Fifty a year, one for each hull of a small survey catamaran. The piece stands across the hull near the stern and ties floor, sides and deck together above the skeg on which the boat is set down.

Positions are from the boat's centre line and up from the hull's inside floor:

- Floor: flat from about 354 to 470 mm. The side walls lean out to seams at 502 mm, 119 mm up, and 291 mm, 150 mm up. The deck's underside is about 175 mm up at 400 mm.
- Ledges back both seams: keep 30 mm clear of the outer seam and 35 mm of the inner.
- A strip 40 mm wide and 5 mm high runs along the floor, centred at 441 mm.
- A 9 mm motor cable passes at about 384 mm out and 104 mm up, and a hand must reach nuts behind the piece.
- Bilge water must drain past both lower corners.
- The deck comes down last and may stray 1.5 mm.
- Load: 140 N upward from the skeg.

A flat board does this job, so I rout it from 6 mm ABS sheet with a 3 mm cutter and bond it in. A laser would melt the edges and give off hydrogen cyanide. It has no handed features across its thickness; turned over, the same piece serves the other hull.

The outline follows the shell's sides with 0.1 mm to spare at the aft face, but stops 2 mm under the deck. The hull narrows aft and the edges are cut square, so along the inner side the gap opens to 3 to 4 mm at the fore face; adhesive must fill it from there. A bead of adhesive fills the gap under the deck and takes up the deck's error.

One 96 mm hole, centred 412 mm out and 78 mm up, passes both the hand and the cable. The narrowest bridge it leaves is 17 mm, toward the outer seam's cut-out. Even if all 140 N went through that bridge, the direct stress would be 140 / (17 × 6) = 1.4 MPa. The skeg pushes 444 mm out, 19 mm inboard of the bridge's middle, which adds 140 × 19 / (6 × 17² / 6) = 9.2 MPa in bending. Together that is 10.6 MPa, about a quarter of the 40 MPa or so at which ABS yields.

Round cut-outs, of 34 mm radius at the outer seam and 60 mm at the inner, clear the ledges. A notch 42 mm wide and 5.5 mm high straddles the floor strip. Quarter-round holes of 10 mm radius at the lower corners let water through.

CAD program (FreeCAD, mm):

```python
"""Stern bulkhead, drawn flat: x runs out from the boat's centre line and y up, with the hull's inside floor at y = 54.2."""

import math
import FreeCAD as App
import Part
from FreeCAD import Vector

LENGTH = 1000
WALL, HULL_WALL = 4, 4.2  # mean walls of deck and lids, and of the lower shell, whose inner face lies on its tool
END = LENGTH / 2
KEEL = 50
FLOOR, GUNWALE = KEEL + HULL_WALL, KEEL + 123
STATIONS = (-END, -250, 0, 250, END)
HALF_BEAM = (445, 487, 507, 508, 483)
FLARE = (2.5, 10, 14, 14, 11)
CROWN = (258, 313, 335, 313, 258)
CAMBER = {0: 1, 0.35: 0.93, 0.6: 0.76, 0.8: 0.49, 1: 0}  # share of the half beam: share of the crown's rise
BOW_X = 430
SHEER = {0: 229, 150: 222, 280: 206, 370: 188, BOW_X: GUNWALE}  # x: height of the seam between deck and lower shell
FRONT_EDGE = {0: -261, 150: -284, 280: -346, 370: -430, BOW_X: -510}
REAR_EDGE = {0: 232, 150: 257, 280: 332, 370: 428, BOW_X: 508}
ROOF = {0: 160, 120: 157, 220: 126, 260: 90, 300: 32, 365: -160, BOW_X: -610}  # the tunnel amidships, run on below the keel
FIT_GAP = 0.1  # round boards and adhesive
BEAD_T = 2
STRIP_LINE = ((425, -410), (453, 0), (446, 395))
KEELSON_INSET = 8
KEELSON_W = 40
KEELSON_T = 5
BOARD_T = 6  # bulkheads, ribs, webs and girders
STERN_BULKHEAD_Y = 342
HAND_HOLE_AT = (412, 132)
HAND_HOLE_D = 96


def tan(degrees):
    return math.tan(math.radians(degrees))


def steps(first, last, count):
    return [first + (last - first) * k / count for k in range(count + 1)]


def batten(table, both_sides=False):
    """The fair curve through a table of offsets."""
    table = dict(table)
    xs, ys = zip(*sorted({**{-k: v for k, v in table.items() if both_sides}, **table}.items()))
    gaps, bend = [b - a for a, b in zip(xs, xs[1:])], [0.0] * len(xs)
    for _ in range(40):
        for i, (a, b) in enumerate(zip(gaps, gaps[1:]), 1):
            kink = (ys[i + 1] - ys[i]) / b - (ys[i] - ys[i - 1]) / a
            bend[i] = (6 * kink - a * bend[i - 1] - b * bend[i + 1]) / (2 * (a + b))
        bend[0], bend[-1] = bend[1], bend[-2]

    def curve(x):
        i = min(max(sum(k <= x for k in xs) - 1, 0), len(gaps) - 1)
        b = (x - xs[i]) / gaps[i]
        a = 1 - b
        return a * ys[i] + b * ys[i + 1] + ((a ** 3 - a) * bend[i] + (b ** 3 - b) * bend[i + 1]) * gaps[i] ** 2 / 6
    return curve


half_beam, flare, crown_z = (batten(zip(STATIONS, row)) for row in (HALF_BEAM, FLARE, CROWN))
camber, arch, front_edge, rear_edge, roof = (
    batten(table, both_sides=True) for table in (CAMBER, SHEER, FRONT_EDGE, REAR_EDGE, ROOF))
strip_x = batten((y, x) for x, y in STRIP_LINE)


def sheer(x):
    return max(arch(x), GUNWALE)


def crown(x, y):
    return Vector(x, y, GUNWALE + (crown_z(y) - GUNWALE) * camber(x / half_beam(y)))


def side_wall(y, z):
    return Vector(half_beam(y) - (GUNWALE - z) * tan(flare(y)), y, z)


def tunnel(w, x):
    """w runs from -1 at the front edge to 1 at the rear edge."""
    return Vector(x, (front_edge(x) * (1 - w) + rear_edge(x) * (1 + w)) / 2, roof(x) + (arch(x) - roof(x)) * w ** 4)


def tangents(surface, u, v, step=1e-3):
    return (surface(u + step, v) - surface(u - step, v)) / (2 * step), (surface(u, v + step) - surface(u, v - step)) / (2 * step)


def normal(surface, u, v):
    a, b = tangents(surface, u, v)
    return a.cross(b).normalize()


def under(surface, u, v, depth):
    return surface(u, v) - normal(surface, u, v) * depth


def at_station(y, line):
    """The point of a fore-and-aft line that lies at station y."""
    guess = y
    for _ in range(8):
        guess += y - line(guess).y
    point = line(guess)
    return Vector(point.x, point.z, 0)


def disc(x, y, radius):
    return Part.Face(Part.Wire(Part.makeCircle(radius, Vector(x, y, 0))))


def room_across(y, first, last, gap=BEAD_T):
    """The room in the shell from x = first to last and up to a gap under the deck, on the narrower face of a board that stands at station y."""
    y, depth = y + math.copysign(BOARD_T / 2, y), HULL_WALL + FIT_GAP
    deck = [at_station(y, lambda v: under(crown, x, v, WALL + gap)) for x in steps(first - 10, last + 10, 16)]
    vault = [at_station(y, lambda v: under(tunnel, v / rear_edge(x), x, depth)) for x in steps(first - 10, min(last + 15, BOW_X - 45), 24)]
    wall = [at_station(y, lambda v: under(side_wall, v, z, depth)) for z in (0, 2 * GUNWALE)]
    room = Part.makePlane(last - first, END - FLOOR, Vector(first, FLOOR, 0))
    for points, away in ((deck, Vector(0, LENGTH, 0)), (vault, Vector(0, -LENGTH, 0)), (wall, Vector(LENGTH, 0, 0))):
        if len(points) == 2:
            edge = Part.makeLine(points[0], points[1])
        else:
            curve = Part.BSplineCurve()
            curve.interpolate(points)
            edge = curve.toShape()
        sides = Part.makePolygon([points[-1], points[-1] + away, points[0] + away, points[0]])
        room = room.cut(Part.Face(Part.Wire([edge] + sides.Edges)))
    return room


def inner_seam(y):
    """The x at which the front or rear arch's seam crosses station y."""
    return min(range(BOW_X), key=lambda x: abs((rear_edge(x) if y > 0 else front_edge(x)) - y))


def hull_section(y, gap=BEAD_T):
    """One hull's room at station y, with a limber hole at each chine."""
    section = room_across(y, inner_seam(y), half_beam(y), gap)
    for chine in [v.Point for v in section.Vertexes if abs(v.Y - FLOOR) < 1e-3]:
        section = section.cut(disc(chine.x, chine.y, 10))
    return section


def make_stern_bulkhead():
    """Cleared at both seams and the keelson; its hand hole passes the motor's lead and reaches the nuts astern."""
    y = STERN_BULKHEAD_Y
    keelson_w, keelson_h = KEELSON_W + 2, 2 * KEELSON_T + 1
    section = hull_section(y)
    for opening in (
        disc(half_beam(y), GUNWALE, 34),
        disc(inner_seam(y) + 8, sheer(inner_seam(y)) + 22, 60),
        Part.makePlane(keelson_w, keelson_h, Vector(strip_x(y) - KEELSON_INSET - keelson_w / 2, FLOOR - keelson_h / 2, 0)),
        disc(*HAND_HOLE_AT, HAND_HOLE_D / 2),
    ):
        section = section.cut(opening)
    return section.translated(Vector(0, 0, -BOARD_T / 2)).extrude(Vector(0, 0, BOARD_T))


result = make_stern_bulkhead()
Part.show(result)
```
